Neighbouring poles of a fuse holder are pressed together side by side, without tools or screws, and must stay together in handling. Distances are from the plane where the two poles touch.

- Each pole has a slot, 5.0 x 1.5 mm at its narrowest, through a wall 4.55 mm thick.
- Round each slot, the touching face has a recess 8 x 3 mm and 1.2 mm deep.
- Behind each wall there is free room to at least 7 mm.
- Both poles must snap home, whichever is pressed on first.
- Live parts are close by: insulating, flame-retardant material only.
- The volume is 400,000 a year.

The clip is symmetrical, with two barbed legs pointing into each pole. PA6 without glass bends further before it breaks than a filled grade, and its V0 grade suits the place beside live parts. It is a flat shape 1.4 mm thick, so a simple two-part injection mould makes it.

The barbs stand out 0.45 mm and catch 4.75 mm from the joint, 0.2 mm behind the wall. Each leg is about 0.8 mm thick and bends 0.43 mm on the way in. Over the 4.25 mm from its root to the barb's catching edge, that strains it by 1.5 x 0.8 x 0.43 / 4.25² = 2.9 %.

Without a stop, the clip could slide too far into the first pole and leave the second without a catch. Ears, 2.3 mm long across the joint, widen the middle to 7.4 mm. They fill the two recesses and keep the clip midway.

The model, in build123d:

```python
"""Coupling clip. Two barbed legs snap into each of two neighbouring poles; its ears fill the recesses and keep it midway."""

from build123d import *

PITCH = 17.5
SIDE = PITCH / 2
CLIP_W, CLIP_T, CLIP_BARB, CLIP_BAR = 5, 1.4, 0.45, 7.4
CLIP_SINK = 1.2  # recess round each coupling slot
SCREW_X = -4.2


def level(x):
    """How far x, from the pole's middle, lies from the plane at SCREW_X where the pole's two halves meet; for -SIDE, the slotted wall's 4.55 mm."""
    return abs(x - SCREW_X)


ledge, edge, ear = level(-SIDE) + 0.2, CLIP_W / 2, CLIP_SINK - 0.05
with BuildPart() as clip:
    with BuildSketch():
        Polygon((0, 0), (0.5, 0), (0.5, edge - 0.8), (ledge + 2, edge - 0.9), (ledge + 2, edge - 0.2),
                (ledge + 0.4, edge + CLIP_BARB), (ledge, edge + CLIP_BARB), (ledge, edge), (0.5, edge),
                (0.5, edge + 0.3), (ear, edge + 0.7), (ear, CLIP_BAR / 2), (0, CLIP_BAR / 2), align=None)
        mirror(about=Plane.XZ)
        mirror(about=Plane.YZ)
    extrude(amount=CLIP_T / 2, both=True)

result = clip.part
```
